This is the outer wall of a wheel girder on a 30 t rail cart; 120 a year. Measure from the middle of its lower edge.
- End plates stand at ±1240 mm; the deck is welded on at 460.
- Two bearing housings, spigot 180 mm, sit at ±690, 175 up. Each is shifted up to 3 mm any way, then fixed.
- Round each, on a 230 mm circle and both sides of the top: M12 screws at 20, 60 and 100°, a 16 mm pin at 40°.
- Each housing pushes up with at most 58 kN. Up to 63 kN of a load foot may press down 390 mm beyond an axle.
- Grease points M10 × 1 at ±445, 290 up. On the right side only: an aerial M10 × 1 at −1130, 280 up, and an 8 mm pull rod at −290, 300 up.
- Battery air, at least 80 cm², leaves right under the deck between +965 and +1240.
- Hands reach the lower edge.

The web is mostly a plate with accurate holes, so I laser-cut it from 15 mm S355. The housings need freedom to move: their holes are 186 mm and the screw holes 18, which gives 3 mm each way. The 16 mm pin holes are drilled only once the housings are aligned, because the pins fix the final place.

The weakest section runs through the upper screw holes, where 168 mm of plate remains above them. With a foot at each end of the cart, the holes inboard of the axle see the whole lever. Taken alone the strip would see 63 kN × 390 mm / 70.6 cm³, about 348 MPa, barely under the yield of 355, so it mustn't work alone. The 82 mm of plate below the housing's hole works with it: over the 335 mm between their middles, the same moment pulls the strip with 73 kN, or 29 MPa, and presses the lower plate with 60 MPa. The foot's push also bends the strip across half the hole, by at most 63 kN × 93 mm / 70.6 cm³ = 83 MPa. That makes 112 MPa in the strip, a third of the yield, without counting the deck welded to it.

Two slots open into the top edge, 125 and 60 mm long and 50 deep, with R15 corners. They pass 90 cm² at the highest point, where warm air collects. The rod's hole is 12 mm.

Both sides of the cart get the same web. The left one has two holes it doesn't use, which costs less than a second drawing. The lower edges are broken by 0.5 mm.

The part in FreeCAD (millimetres):

```python
"""Girder web."""

import math
import FreeCAD as App
import Part
from FreeCAD import Vector

LENGTH = 2500
FRAME_H = 460
WHEELBASE = 1380
AXLE_UP = 175
END_T = 10
WEB_T = 15
INNER_L = LENGTH - 2 * END_T
SPIGOT_D = 180
HOUSING_SHIFT, HOUSING_PCD, HOUSING_SCREW, SCREW_ANGLES = 3, 230, 12, (20, 60, 100)
HOUSING_PIN = (16, 26, 3)
PIN_ANGLE = 40
GREASE_D = 10
GREASE_Y, GREASE_UP = 445, 290  # where the inner bearings are greased from outside
STAGES = ((66, 15, 165), (74, 16, 135), (82, 18, 100))  # wheel, pinion and centre distance, from the axle to the motor
GEAR_AT = [sum(stage[2] for stage in STAGES[:n]) for n in range(4)]
RELEASE_UP = 300
RELEASE_Y = GEAR_AT[3] - WHEELBASE / 2
EDGE_BREAK = 0.5  # on the cut edges that a hand meets, before the paint
WEB_HOLE_Y = 1130
AERIAL_UP = 280
AERIAL_STUD = 10
VENT_H = 50
WEB_VENTS = ((1040, 125), (1190, 60))
LEAD_HOLE_D = 12


def each_side(*angles):
    """Places on a housing's pitch circle, each side of its top at +x."""
    return [(HOUSING_PCD / 2 * math.cos(math.radians(angle)), side * HOUSING_PCD / 2 * math.sin(math.radians(angle))) for side in (-1, 1) for angle in angles]


def lower_edges(shape):
    """Of a plate that stands on y = 0."""
    return [e for e in shape.Edges if abs(e.CenterOfMass.y) < 1e-6 and e.BoundBox.XLength > 1]


HOUSING_SCREWS = each_side(*SCREW_ANGLES)
HOUSING_PINS = each_side(PIN_ANGLE)
AXLES = [(-WHEELBASE / 2, AXLE_UP), (WHEELBASE / 2, AXLE_UP)]
WEB_PINS = [(y + aside, up + rise) for y, up in AXLES for rise, aside in HOUSING_PINS]
GREASE_POINTS = [(-GREASE_Y, GREASE_UP), (GREASE_Y, GREASE_UP)]


def disc(x, y, radius):
    circle = Part.Circle(Vector(x, y, 0), Vector(0, 0, 1), radius)
    return Part.Face(Part.Wire(circle.toShape()))


def vent_slots(slots, shift=0, top=FRAME_H):
    cuts = []
    for middle, length in slots:
        corner = Vector(middle - shift - length / 2 + WEB_T, top - VENT_H + WEB_T, 0)
        core = Part.makePlane(length - 2 * WEB_T, 2 * VENT_H - 2 * WEB_T, corner)
        cuts.append(core.makeOffset2D(WEB_T))  # rounds the corners
    return cuts


def web_outline():
    """The plate with all but its tapped holes. The pin holes are drawn in their nominal places: leave them out of the laser's file, and drill them once the housings are aligned."""
    outline = Part.makePlane(INNER_L, FRAME_H, Vector(-INNER_L / 2, 0, 0))
    cuts = []
    for y, up in AXLES:
        cuts.append(disc(y, up, SPIGOT_D / 2 + HOUSING_SHIFT))
        for rise, aside in HOUSING_SCREWS:
            cuts.append(disc(y + aside, up + rise, HOUSING_SCREW / 2 + HOUSING_SHIFT))
    for y, up in WEB_PINS:
        cuts.append(disc(y, up, HOUSING_PIN[0] / 2))
    cuts.append(disc(RELEASE_Y, RELEASE_UP, LEAD_HOLE_D / 2))
    cuts += vent_slots(WEB_VENTS)
    return outline.cut(cuts).Faces[0]


web = web_outline().extrude(Vector(0, 0, WEB_T))
holes = [Part.makeCylinder(GREASE_D / 2, WEB_T + 2, Vector(y, up, -1)) for y, up in GREASE_POINTS]
holes.append(Part.makeCylinder(AERIAL_STUD / 2, WEB_T + 2, Vector(-WEB_HOLE_Y, AERIAL_UP, -1)))
web = web.cut(holes)
web = web.makeChamfer(EDGE_BREAK, lower_edges(web))

result = web
Part.show(result)
```
